- One of the two walls of the cage over a quadcopter's electronics; the camera swings against its inner face.
- Datum: x aft from the frame's middle, height above the deck, thickness outward from the inner face.
- Front: countersunk M3 screw at (-32, 21) into a nose.
- Foot: stands on the deck; an M3 screw comes up at x = 27, 2.5 mm out, and stands 5 mm proud.
- Two cross bars, 5 mm thick, with M3 screws at (20.7, 43.5) and (33, 35.5).
- Camera pivot: M2 screw at (27.5, 23.5).
- Circuit boards jut out under it from x = -31 to 8, up to height 16.
- Propeller tips pass outside: stay within 7 mm of the inner face.
- Load: 25 N sideways at height 48, no lasting bend. Low weight.
- 200 a year.

All the pockets face outward, so the plate can be routed from one side out of 5 mm 6061, with its inner face left flat for the camera.

It has three levels. The full 5 mm stays only at the nose boss, for the countersink, at the foot, for its thread, and in a 1.5 mm lip along the rail's top. The rail over the boards and the leg's front edge are 4 mm thick, and the rear web 2 mm.

The web just above the foot is the weakest place. There 25 N acts at about 41 mm, and the foot's thread runs on into the web as a groove. Counting the web alone, about 7 mm³ is left and the stress is 146 MPa, against a yield of 276. A 2 mm cove eases the step.

A second pivot hole lies 3 mm ahead and 2 mm higher, and there is a spare 3.2 mm hole low in the leg.

The part in CadQuery (millimetres):

```python
"""Left side plate. Lies on its flat inner face; y is the height above the deck."""

import cadquery as cq

M3_CLEAR = 3.2
M2_CLEAR = 2.2
SINK_D = 6.8
DECK_REAR = 32.5
WEB_T, RAIL_T, SIDE_T, COVE_R, LIP_W = 2, 4, 5, 2, 1.5
NOSE_PIN, NOSE_BOSS_R = (-32, 21), 5
TOP_BAR = (20.7, 43.5)
REAR_BAR = (33, 35.5)
PIVOT, SPARE_PIVOT, TIE_HOLE = (27.5, 23.5), (24.5, 25.5), (19, 12)
FOOT_X, FOOT_H, FOOT_THREAD = 27, 5, 7      # the tapped hole opens into the cove above the foot
SIDE_OUTLINE = [(DECK_REAR, 0, 0.5), (37.4, 37.8, 4), (20.7, 49, 4.5), (-14.5, 28, 25), (-32, 26, 0), (-32, 18.3, 0),
                (-13, 21.6, 20), (2.8, 29, 5), (19, 6, 4), (20.5, 0, 0.5)]      # x, height, corner radius
SIDE_RECESS = [(8.5, 58, 4.5), (8.5, 38.5, 1), (2.2, 35, 4.2), (22.3, FOOT_H, 4.2), (48, FOOT_H, 4.5), (48, 58, 4.5)]


def rounded(corners):
    """A polygon of (x, y, corner radius)."""
    shape = cq.Sketch().polygon([c[:2] for c in corners + corners[:1]])
    for x, y, r in corners:
        if r:
            shape = shape.reset().vertices(cq.selectors.NearestToPointSelector((x, y, 0))).fillet(r)
    return shape.reset()


def side_outline():
    corner = (NOSE_PIN[0] + NOSE_BOSS_R, NOSE_PIN[1] - 2, 0)
    return (
        rounded(SIDE_OUTLINE)
        .push([NOSE_PIN])
        .circle(NOSE_BOSS_R)
        .reset()
        .clean()
        .vertices(cq.selectors.NearestToPointSelector(corner))
        .fillet(2.2)
        .reset()
    )


def rail_pocket():
    """Only the nose boss, the lip along the top and the foot keep the full thickness."""
    top = [(x, z - LIP_W, r) for x, z, r in SIDE_OUTLINE[2:5]]
    corner = (NOSE_PIN[0] + NOSE_BOSS_R, top[2][1], 0)
    return (
        rounded([(top[0][0], top[0][1], 0), *top[1:], (*NOSE_PIN, 0), (-50, NOSE_PIN[1], 0), (-50, FOOT_H, 0), (50, FOOT_H, 0), (50, top[0][1], 0)])
        .push([NOSE_PIN])
        .circle(NOSE_BOSS_R, mode="s")
        .reset()
        .clean()
        .vertices(cq.selectors.NearestToPointSelector(corner))
        .fillet(2.2)
        .reset()
    )


recess = (
    cq.Workplane("XY", origin=(0, 0, WEB_T))
    .placeSketch(rounded(SIDE_RECESS))
    .extrude(SIDE_T)
    .faces("<Z")
    .edges()
    .fillet(COVE_R)
)
pocket = cq.Workplane("XY", origin=(0, 0, RAIL_T)).placeSketch(rail_pocket()).extrude(SIDE_T)

side = (
    cq.Workplane("XY")
    .placeSketch(side_outline())
    .extrude(SIDE_T)
    .cut(pocket)
    .cut(recess)
    .copyWorkplane(cq.Workplane("XY", origin=(0, 0, SIDE_T)))
    .pushPoints([NOSE_PIN])
    .cskHole(M3_CLEAR, SINK_D, 90)
    .pushPoints([TOP_BAR, REAR_BAR, TIE_HOLE])
    .hole(M3_CLEAR)
    .pushPoints([PIVOT, SPARE_PIVOT])
    .hole(M2_CLEAR)
)

# M3 under the foot
foot = cq.Workplane("XZ", origin=(FOOT_X, 0, SIDE_T / 2))
side = side.cut(foot.circle(3 / 2).extrude(-FOOT_THREAD))
side = side.cut(foot.circle(2.5 / 2).extrude(-(FOOT_THREAD + 0.8)))

result = side
```
